- Connects one pulley block to the two hooks that hold a bicycle's saddle or handlebar.
- Datum: axis of the M5 swivel screw, at the end face of its 7 mm shoulder. The yoke is clamped against that face by a nut 8 mm across flats and 5 mm high; the screw reaches 10.1 mm below the face.
- Hooks: strip 13 mm wide and 3 mm thick, 65 mm apart between centres. Each swings sideways on a 4 mm rivet that grips 6.4 mm, of which 0.4 mm is play.
- A hook carries its load 23.5 to 27.5 mm in front of its back face. That load should hang within about 12 mm of the screw's axis.
- Load: 49 N on each hook, and half as much again in a test.
- 120,000 a year; damp garage; no welding.

The hooks carry their load well forward, so legs straight below the screw would make the block hang askew. The yoke steps back instead: its legs end 17 mm behind the screw's axis, and the load comes 7 to 11 mm in front of it.

It is one fork of 3 mm S235. A 15 mm wide tab takes the screw through a 5.3 mm hole. The neck bends down 9 mm from the axis, beside the nut. The fork then spreads to two legs, 13 mm wide like the hooks, with the rivets 103 mm below the datum.

The weakest place is a leg at its rivet hole, where 8.7 mm of width remains. There 49 N at 29 mm gives about 110 MPa, and 165 MPa in the test, against 235.

A progressive die forms it. The bolt hole lies right beside the neck's bend, so it is drilled afterwards. Powder coat finishes it.

The model, in FreeCAD:

```python
"""Yoke."""

import FreeCAD as App
import Part
from FreeCAD import Vector
from math import atan2, cos, degrees, radians, sin, tan

PLAY = 0.3  # of a rivet in its hole
STRIP_W = 13
STRIP_T = 3
END_R = 6
HOOK_SPAN, SET_BACK, FORK_LEAN = 65, 17, 10
SHOULDER, CROTCH, KNEE, ANKLE, RIVET_DROP = 8, 24.5, 43, 93, 103
YOKE_HOLE, YOKE_HOLE_AT = 9, 17
NECK_AT, NECK_R = 9, 3  # the neck stands beside the nut, not under it
TAB_W = 15
TAB_BACK = 7.5
HOOK_RIVET_D = 4
BOLT_HOLE = 5.3  # in the yoke, ISO 273 fine


def step(point, length, angle):
    """The point that lies length further on, at angle degrees."""
    return point[0] + length * cos(radians(angle)), point[1] + length * sin(radians(angle))


def both_sides(half):
    """Corners that lie to the right of x = 0, led by their mirror image."""
    return [(-c[0], *c[1:]) for c in half[::-1] if c[0]] + half


def rounded(corners):
    """A face through corners (x, y) or (x, y, radius)."""
    points = [Vector(c[0], c[1], 0) for c in corners]
    bends = []
    for corner, before, point, after in zip(corners, points[-1:] + points[:-1], points, points[1:] + points[:1]):
        if len(corner) == 2:
            bends.append([point])
            continue
        radius = corner[2]
        back, on = (before - point).normalize(), (after - point).normalize()
        half = back.getAngle(on) / 2
        middle = point + (back + on).normalize() * (radius / sin(half) - radius)
        bends.append([point + back * (radius / tan(half)), middle, point + on * (radius / tan(half))])
    edges = []
    for bend, following in zip(bends, bends[1:] + bends[:1]):
        if len(bend) == 3:
            edges.append(Part.Arc(*bend).toShape())
        edges.append(Part.LineSegment(bend[-1], following[0]).toShape())
    return Part.Face(Part.Wire(edges))


def folded(corners, thickness):
    """The section of a sheet whose middle runs through corners; each inner one is (x, y, inside radius)."""
    ways = [atan2(b[1] - a[1], b[0] - a[0]) for a, b in zip(corners, corners[1:])]
    sides = {1: [], -1: []}
    for corner, come, go in zip(corners, ways[:1] + ways, ways + ways[-1:]):
        turn = atan2(sin(go - come), cos(go - come))
        for side, points in sides.items():
            point = step(corner, side * thickness / 2 / cos(turn / 2), degrees(come + turn / 2) + 90)
            points.append((*point, corner[2] + thickness * (side * turn < 0)) if turn else point)
    return rounded(sides[-1] + sides[1][::-1])


def down(depth):
    """How far a depth lies down the fork's leaning face."""
    return (depth - STRIP_T / 2) / cos(radians(FORK_LEAN))


YOKE_PATH = [(-TAB_BACK, -STRIP_T / 2), (NECK_AT, -STRIP_T / 2, NECK_R), (*step((NECK_AT, -STRIP_T / 2), down(KNEE), -90 - FORK_LEAN), STRIP_T),
             (-SET_BACK - STRIP_T / 2, -ANKLE, STRIP_T), (-SET_BACK - STRIP_T / 2, -RIVET_DROP - STRIP_W / 2)]
LEG_OUT, LEG_IN = (HOOK_SPAN + STRIP_W) / 2, (HOOK_SPAN - STRIP_W) / 2
FORK_OUT, FORK_IN = [(TAB_W / 2, down(SHOULDER), 2), (LEG_OUT, down(KNEE - 2), 4)], [(LEG_IN, down(KNEE - 2), 2), (0, down(CROTCH), 3)]

toe, lean = RIVET_DROP + STRIP_W, radians(FORK_LEAN)
normal = Vector(-cos(lean), 0, sin(lean))
fork = rounded(both_sides([(TAB_W / 2, -TAB_W), *FORK_OUT, (LEG_OUT, toe), (LEG_IN, toe), *FORK_IN]))
fork = fork.extrude(Vector(0, 0, 2 * HOOK_SPAN))
fork = fork.cut(Part.makeCylinder(YOKE_HOLE / 2, 2 * HOOK_SPAN, Vector(0, down(YOKE_HOLE_AT), 0)))
fork.Placement = App.Placement(
    Vector(NECK_AT, 0, -STRIP_T / 2) - normal * HOOK_SPAN,
    App.Rotation(Vector(0, 1, 0), Vector(-sin(lean), 0, -cos(lean)), normal, "XYZ"),
)
bolt_hole = Part.makeCylinder(BOLT_HOLE / 2, STRIP_T, Vector(0, 0, -STRIP_T))
rivet_holes = [
    Part.makeCylinder((HOOK_RIVET_D + PLAY) / 2, HOOK_SPAN, Vector(0, y, -RIVET_DROP), Vector(-1, 0, 0))
    for y in (-HOOK_SPAN / 2, HOOK_SPAN / 2)
]

section = folded(YOKE_PATH, STRIP_T).rotated(Vector(0, 0, 0), Vector(1, 0, 0), 90)
sheet = section.translated(Vector(0, -HOOK_SPAN, 0)).extrude(Vector(0, 2 * HOOK_SPAN, 0))
yoke = sheet.common(fork).Solids[0]

bottom = -RIVET_DROP - STRIP_W / 2
leg_ends = [e for e in yoke.Edges if e.BoundBox.ZMax < bottom + 0.1 and e.BoundBox.XLength > 1]
yoke = yoke.makeFillet(END_R, leg_ends)
tab_corners = [
    e for e in yoke.Edges
    if e.BoundBox.XMax < -TAB_BACK + 0.1 and e.BoundBox.ZMin > -STRIP_T - 0.1 and e.BoundBox.ZLength > 1
]
yoke = yoke.makeFillet(STRIP_T, tab_corners)
yoke = yoke.cut([bolt_hole, *rivet_holes])

result = yoke
Part.show(result)
```
